Two posts stand at the front of a quadcopter's frame and hold its top plate 28 mm above the lower floor. The moulded nose of the machine slides down over them, through bores of 5.2 mm at the foot that widen upward, and leans on them in a crash.

An M3 x 8 screw enters each end: from below through a 2.5 mm floor, from above through a 2 mm plate. In a hard landing the battery on the top plate presses each post with about 6.5 N. Every gram counts. 2,000 a year, used outdoors.

The bores leave room for a 5 mm post with 0.1 a side, so the nose slides on and is still located. An M3 thread in 5 mm leaves a wall of only 1 mm, which is why the material is 7075-T6: strong enough for thin threaded walls at about a third of steel's weight.

The screws reach 5.5 deep at the bottom and 6 at the top. Threads 7.5 deep keep either from bottoming before it clamps. The 2.5 core runs right through, which saves a little mass.

The landing load is small: 6.5 N on 12.6 mm² of wall is 0.5 MPa. Sideways blows from the nose are the real duty.

Each post is turned from bar, 28 long, with 0.2 chamfers on the outer edges to lead the nose on, and is anodised against weather.

The part in OpenSCAD (millimetres):

```openscad
// Cage standoff.

$fn = 96;

SKID_H = 6;
ARM_T = 6;
PLATE_T = 2;  // rear floor and top plate
BAY_H = 20;
ARM_Z = SKID_H;
REAR_FLOOR_Z = ARM_Z + ARM_T;
BAY_Z = REAR_FLOOR_Z + PLATE_T;
TOP_Z = BAY_Z + BAY_H;
STANDOFF_D = 5;
STANDOFF_THREAD = 7.5;
STANDOFF_CORE = 2.5;
CHAMFER = 0.2;
length = TOP_Z - ARM_Z;
eps = 0.01;

module chamfered_rod(r, h, c) {
    rotate_extrude()
        polygon([
            [0, 0], [r - c, 0], [r, c],
            [r, h - c], [r - c, h], [0, h]
        ]);
}

difference() {
    chamfered_rod(STANDOFF_D / 2, length, CHAMFER);
    translate([0, 0, -eps])
        cylinder(r = STANDOFF_CORE / 2, h = length + 2 * eps);
    for (z = [-eps, length - STANDOFF_THREAD])
        translate([0, 0, z])
            cylinder(r = 1.5, h = STANDOFF_THREAD + eps);  // M3
}
```
